At each end of a transformer's yokes, an M16 bolt pulls two steel clamp channels together. The bolt stands 131 mm beyond the boards that the clamps press on, so tightening it would bend them inward. Please design what goes between; we use 800 a year.

Take the bolt's axis as datum.
- The clamps are 140 high, centred on the bolt. Their backs must stay 270 apart.
- Core steel ends 66 inboard, and the clamps end 75 outboard.
- A coil's end block bears on the part 70 from the axis, on the coil's side. It touches from 40 inboard to 54 outboard, 50 wide, midway between the clamps. It presses with 8.3 kN.
- At the upper yoke a steel angle lies across the clamps' top edges, 70 above the axis.

A high-voltage winding ends 135 from that face. The assembly is oven dried and then stands in hot oil.

This is a strut between two channels that also serves as an abutment for a coil. A solid block does both: 110 wide, 140 high and 270 long, with the bolt through its middle.

At 270 mm its length equals the clamped yoke's depth, so the bolt squeezes the block and the channels stay straight. The height brings the block's face level with the clamps' edges, where the coil's end block arrives. The width of 110 covers that contact with 1 mm to spare and stays 11 mm clear of the core.

The coil's thrust reaches the bolt near its ends; over 30 mm at each, that is 8,300 / (2 x 16 x 30) = 8.6 MPa, light for densified wood. The wood can be dried and soaked with the coils, and it adds no earthed metal opposite the high-voltage winding.

It is sawn to size, and its 17.5 mm bore is drilled from both ends.

CAD program (OpenSCAD, mm):

```openscad
// Clamp spacer. As long as the banded yoke is deep, so that its bolt can't bend the clamps; it also backs the outer coil's end block.

$fn = 96;

M16_HOLE = 17.5;
CORE_D = 264;
CLAMP_H = 140;
LINER_T = 3;
CLAMP_BACK = CORE_D / 2 + LINER_T;
CLAMP_SPACER_W = 110;
eps = 0.01;

difference() {
    cube([CLAMP_SPACER_W, CLAMP_H, 2 * CLAMP_BACK], center = true);
    cylinder(d = M16_HOLE, h = 2 * CLAMP_BACK + 2 * eps, center = true);
}
```
